Warm air flows forward between a stove's firebox and its jacket. Along each side something must wall that duct and hold up the thin top sheet. We fit two per stove, 3,000 a year, and would like one part for left and right.

x is from the centreline, y back from the front edge, z from the hearth. The firebox top is at z 577 and extends to x ±304; it may reach about 280 °C. The jacket's inner faces are x ±341 and z 599. Its side screws, ST4.8, are at z 590 and y 34, 173, 316 and 473. The surround's strip ends at y 24. At the rear, the duct continues between 3 mm plates centred on x ±276, starting at y 482.

An inverted channel does both jobs. Its inner leg stands on the firebox and walls the duct, its top supports the jacket, and its outer leg takes the side screws. It is 65 mm wide, which lines the inner leg up with the rear plates, and 22 mm high to fill the gap. At 455 mm long it runs from y 26 to y 481.

The screws are not evenly spaced, so a simple row of four holes would make the part handed. I put six 3.8 mm holes in the outer leg, symmetrical about its middle. Turned end for end, the same piece fits the other side, and each side uses four.

The sheet is 1.5 mm DC01, laser-cut, bent and stove-painted. Galvanised sheet would be simpler, but its zinc would peel where it touches the firebox.

The model, in CadQuery:

```python
"""Air guide. Stands on the firebox, carries the jacket's top and walls the duct under it; fits either side.

The origin is on the outer leg's outside face, at mid-length and level with the top: x 341, y 253.5, z 599 in the stove.
"""

import cadquery as cq

SIDES = (-1, 1)
SKIN = 1
LIGHT = 1.5
PILOT = 3.8
HEIGHT = 600
LINING_Z = HEIGHT - SKIN
SCREW_YS = (34, 173, 316, 473)
SCREW_EDGE = 10
TOP_SCREWS = [(y, HEIGHT - SCREW_EDGE) for y in SCREW_YS]
GUIDE_W, GUIDE_Y, GUIDE_END = 65, (SCREW_YS[0] + SCREW_YS[-1]) / 2, SCREW_YS[-1] + 8
ROOF = 577

drop = ROOF - LINING_Z
length = 2 * (GUIDE_END - GUIDE_Y)

inside = (
    cq.Workplane("XY", origin=(-GUIDE_W / 2, 0, drop))
    .box(GUIDE_W - 2 * LIGHT, length, -drop - LIGHT, centered=(True, True, False))
    .edges("|Y and >Z")
    .fillet(LIGHT)
)
screws = (
    cq.Workplane("YZ")
    .pushPoints([(s * (y - GUIDE_Y), z - LINING_Z) for y, z in TOP_SCREWS[:3] for s in SIDES])
    .circle(PILOT / 2)
    .extrude(-LIGHT)
)
guide = (
    cq.Workplane("XY", origin=(-GUIDE_W / 2, 0, drop))
    .box(GUIDE_W, length, -drop, centered=(True, True, False))
    .edges("|Y and >Z")
    .fillet(2 * LIGHT)
    .cut(inside)
    .cut(screws)
)

result = guide
```
